This upright plate is the front of a lift arm's welded head; sizes are from the middle of its bottom edge. Two ribs, 10 mm thick and 150 mm apart, are welded to its back. Between them two webs are welded across it, one 10 mm thick at the bottom edge and one 20 mm thick at 150 to 170 mm. On its front, two pivot blocks stand up to 72 mm either side, each with M8 screws 35 and 62 mm out at heights of 12, 175 and 338 mm, and 8 mm dowels 49.4 mm out at 57.5 and 292.5 mm. The upper dowels' level is pulled forward with 8.5 kN. A cylinder bracket, pulled with 6 kN, is centred at 560 mm, with four M8 screws on a 64 mm square and two dowels 24 mm apart, one above the other. Air valves and a sheet-metal torque arm go on the back with M5 screws, one of the valves with a 10 mm plunger guide that reaches through to the front, and hoses pass in bundles, up to 15 mm wide at 105.5 mm and 17 mm wide beside the bracket. The blocks must sit true. Sixty a year.

The blocks' truth decides the plate: welding the ribs will bend it, so its front is faced and its dowel holes reamed after welding. I make it 20 mm thick in S355. That gives the M8 screws long threads, and lets the valves' M5 holes stay blind from the back.

The ribs' outer faces are 170 mm apart. A width of 184 mm leaves 7 mm beside each for a fillet weld. The height is 600 mm, 40 above the cylinder's line, with the top corners rounded to 15 mm.

Outline and hose holes are laser-cut and the threads tapped while the plate is still flat. The webs' welds reach the back ends of the M8 holes at 12 and 175 mm, so a tap is run 13 mm into these from the front afterwards; the screws go in 10.5 mm. Two 22 mm holes take the hoses with their grommets, one in the middle between the blocks and one 60 mm aside, clear of the bracket. Four 26 × 8 mm slots hold hose ties, and an 11 mm hole lets a valve's plunger guide through. There is also a plain 8 mm hole.

The part in CadQuery (millimetres):

```python
"""Head plate, drawn lying on its back: y is the height above the bottom edge, and the front is z = 20."""

import cadquery as cq

PITCH = {4: 0.7, 5: 0.8, 6: 1, 8: 1.25, 10: 1.5, 12: 1.75, 16: 2, 18: 1.5, 20: 1.5, 42: 1.5, 50: 1.5, 75: 2}
CORE = {4: 3.3, 5: 4.2, 6: 5, 8: 6.8, 10: 8.5, 12: 10.2, 16: 14, 20: 18.5}
CLEAR = {4: 4.5, 5: 5.5, 6: 6.6, 8: 9, 10: 11, 12: 13.5, 16: 17.5}
RUN_OUT = 2.5  # plain tap drill under a blind thread, in pitches
DOWEL_D = 8
DOWEL_IN = 7
DOWEL_CORE = 7.8
FLANGE_Z = 2394
FLANGE_T = 19
SPINDLE_Z = FLANGE_Z + 2 * FLANGE_T
NECK_H = 29
SLEW_END = 26
SLEW_HOUSING_L = 219
SLEW_SPINDLE_L = NECK_H + SLEW_HOUSING_L + SLEW_END
HEAD_Z = 2500
HEAD_H = 600
HEAD_W = 184
HEAD_T = 20
HEAD_R = 15
TIE_SLOT_L, TIE_SLOT_W, TIE_SLOTS = 26, 8, [(66, 420), (66, 532)]  # slots for hose ties
HEAD_HOLE_D, HEAD_HOLE_Z = 8, 374
HOSE_HOLE_D = 22
LIFT_HOSE_Y = 60
LINK_PITCH = 235
BOSS_L = 76
THRUST_T = 1.5
SIDE_PLAY = 0.4
BLOCK_H = 350
LUG_T = 19
LUG_IN = BOSS_L / 2 + THRUST_T + SIDE_PLAY
LUG_MIDDLE = LUG_IN + LUG_T / 2
BLOCK_SCREW = 8
BLOCK_COLUMNS = (35, 62)
BLOCK_ROW = 163
BLOCK_HOLES = [(x, y) for x in BLOCK_COLUMNS for y in (-BLOCK_ROW, 0, BLOCK_ROW)]
BLOCK_DOWELS = [(LUG_MIDDLE, s * LINK_PITCH / 2) for s in (-1, 1)]
PIN_Z = HEAD_Z + (BLOCK_H - LINK_PITCH) / 2
REAR_Z = 3060
BRACKET_PITCH = 64
BRACKET_DOWEL_PITCH = 24
VALVE_SCREW = 5
VALVE_THREAD_L = 10
SMALL_SCREWS = [(-12, -25), (12, 25)]
DISTRIBUTOR_SCREWS = [(-16, -22), (16, 22)]
SELECTOR_SCREWS = [(0, -19), (0, 19)]
LIFT_VALVE_SCREWS = [(-16, -37), (16, 37)]
LIMIT_SCREWS = [(-12, -25), (0, 25)]
LIMIT_GUIDE_D = 10
SWIVEL_LUG_Z = 16
ARM_SCREWS = [(-35, 26), (35, 26)]
ARM_Z = SPINDLE_Z + SLEW_SPINDLE_L + SWIVEL_LUG_Z
DISTRIBUTOR_AT, LIFT_VALVE_AT, SELECTOR_AT, PILOT_MONITOR_AT, LIMIT_AT = (45, 2880), (45, 2975), (-30, 2880), (-6, 2945), (-50, 3004)
HEAD_MOUNTS = [((0, ARM_Z), ARM_SCREWS), (DISTRIBUTOR_AT, DISTRIBUTOR_SCREWS), (SELECTOR_AT, SELECTOR_SCREWS),
               (PILOT_MONITOR_AT, SMALL_SCREWS), (LIFT_VALVE_AT, LIFT_VALVE_SCREWS), (LIMIT_AT, LIMIT_SCREWS)]
VALVE_HOLES = [(y + u, z + v) for (y, z), holes in HEAD_MOUNTS for u, v in holes]
HOSE_UP = 48  # the middle hose hole lies this high over the lower dowels
HEAD_HOSE_HOLES = [(0, PIN_Z - HEAD_Z + HOSE_UP), (LIFT_HOSE_Y, REAR_Z - HEAD_Z)]


def blind_thread(places, d, depth):
    """A tapped hole with its run-out, up from the given places."""
    thread = places.circle(d / 2).extrude(depth)
    return thread.union(places.circle(CORE[d] / 2).extrude(depth + RUN_OUT * PITCH[d]))


def dowel_hole(places, depth, d=DOWEL_D):
    """A reamed blind hole with its drilled end, down from the given places."""
    reamed = places.circle(d / 2).extrude(-depth)
    return reamed.union(places.circle(DOWEL_CORE / 2).extrude(-(depth + 1)))


def both_sides(points):
    return [(side * x, y) for side in (-1, 1) for x, y in points]


middle, rear = BLOCK_H / 2, REAR_Z - HEAD_Z
back = cq.Workplane("XY")
front = cq.Workplane("XY", origin=(0, 0, HEAD_T))
block = cq.Workplane("XY", origin=(0, middle, HEAD_T))
bracket = cq.Workplane("XY", origin=(0, rear, HEAD_T))

result = (
    cq.Workplane("XY")
    .box(HEAD_W, HEAD_H, HEAD_T, centered=(True, False, False))
    .edges("|Z and >Y")
    .fillet(HEAD_R)
    .copyWorkplane(front)
    .pushPoints(HEAD_HOSE_HOLES)
    .hole(HOSE_HOLE_D)
    .copyWorkplane(front)
    .pushPoints(both_sides(TIE_SLOTS))
    .slot2D(TIE_SLOT_L, TIE_SLOT_W, 90)
    .cutThruAll()
    .copyWorkplane(front)
    .pushPoints([(0, HEAD_HOLE_Z)])
    .hole(HEAD_HOLE_D)
    .copyWorkplane(front)
    .pushPoints([(LIMIT_AT[0], LIMIT_AT[1] - HEAD_Z)])
    .hole(CLEAR[LIMIT_GUIDE_D])
    .copyWorkplane(block)
    .pushPoints(both_sides(BLOCK_HOLES))
    .hole(BLOCK_SCREW)
    .copyWorkplane(bracket)
    .rarray(BRACKET_PITCH, BRACKET_PITCH, 2, 2)
    .hole(BLOCK_SCREW)
    .cut(dowel_hole(block.pushPoints(both_sides(BLOCK_DOWELS)), DOWEL_IN + 1))
    .cut(dowel_hole(bracket.rarray(1, BRACKET_DOWEL_PITCH, 1, 2), DOWEL_IN + 1))
    .cut(blind_thread(back.pushPoints([(y, z - HEAD_Z) for y, z in VALVE_HOLES]), VALVE_SCREW, VALVE_THREAD_L + 1))
)
```
